One sheet of the iron core in a three-pole motor rotor, turning at 5,600 rpm.

- The finished core is 15 mm long; yearly need is 200,000 cores.
- Shaft: 2.0 mm ground journals, which must not be scored, with a 2.2 mm straight knurl between them where the core sits.
- Magnets: two fixed arcs with a 17.5 mm bore round the rotor. Each pole carries about 68 microweber.
- Winding: 155 turns of 0.22 mm wire round each pole, laid in from outside over plastic slot liners 0.6 mm thick.
- The sheets should reach the shaft press as one stack, without glue or rivets.

As the rotor turns, the iron's field alternates at about 93 Hz. Sheets of 0.5 mm electrical steel keep eddy losses down, and thirty of them make the 15 mm core. Six million a year call for a progressive die.

Each tooth is 2.6 wide, so 68 microweber over 2.6 × 15 mm is 1.74 T, close to saturation. A wider tooth would take room from the copper. Shoes 1.1 thick spread the field at 16.8 diameter, leaving an air gap of 0.35. Mouths 2 mm wide between them let the wire in.

The bore is 2.1. It slides over the journals without touching, then the knurl cuts 0.05 a side into it. A 5 mm hub surrounds it.

One dimple per tooth, 1 across and 0.2 high, presses into the next sheet and locks the stack in the die. If every sheet had these dimples, each core would also lock to the next one. So a punch that acts once in thirty strokes gives every thirtieth sheet three 1 mm holes right through instead of dimples; the cores part there, and nothing stands out of their ends. The holes cost the core about 1% of its teeth's section at that spot. Corners in the slots have 0.3 radii.

The model, in build123d:

```python
"""Lamination."""

from build123d import *

KNURL_RISE = 0.1  # a straight knurl stands so far over the bore that it cuts into
LEAD = 0.3  # radius of the corners
EDGE = 0.1  # points nearer to the x axis are seams of circles, not corners to round
POLES = 3
KNURL_D = 2.2
CORE_BORE = KNURL_D - KNURL_RISE  # passes over the journals without scoring them
CORE_D = 16.8
LAMINATION_T = 0.5
CORE_HUB_D = 5
TOOTH_W = 2.6
SHOE_T = 1.1
SLOT_MOUTH = 2
DIMPLE = (1, 0.2)  # half-sheared in each tooth, to lock the sheets into a stack in the die: diameter, height
DIMPLE_RADIUS = 7.1
UP = (Align.CENTER, Align.CENTER, Align.MIN)
OUTWARD = (Align.MIN, Align.CENTER)

with BuildPart() as part:
    with BuildSketch() as sketch:
        Circle(CORE_D / 2)
        Circle(CORE_D / 2 - SHOE_T, mode=Mode.SUBTRACT)
        with PolarLocations(0, POLES, 180 / POLES):
            Rectangle(CORE_D, SLOT_MOUTH, align=OUTWARD, mode=Mode.SUBTRACT)
        with PolarLocations(0, POLES):
            Rectangle((CORE_D - SHOE_T) / 2, TOOTH_W, align=OUTWARD)
        Circle(CORE_HUB_D / 2)
        fillet(sketch.vertices().filter_by(lambda corner: abs(corner.Y) > EDGE), LEAD)
        Circle(CORE_BORE / 2, mode=Mode.SUBTRACT)
    extrude(amount=LAMINATION_T)
    for z, mode in ((LAMINATION_T, Mode.ADD), (0, Mode.SUBTRACT)):
        with Locations((0, 0, z)), PolarLocations(DIMPLE_RADIUS, POLES):
            Cylinder(DIMPLE[0] / 2, DIMPLE[1], align=UP, mode=mode)

# Every thirtieth sheet: its neighbour's dimples lock in the holes, and it has none to hold the next core
with BuildPart() as parting_sheet:
    extrude(sketch.sketch, LAMINATION_T)
    with PolarLocations(DIMPLE_RADIUS, POLES):
        Hole(DIMPLE[0] / 2)

# The other twenty-nine
result = part.part
```
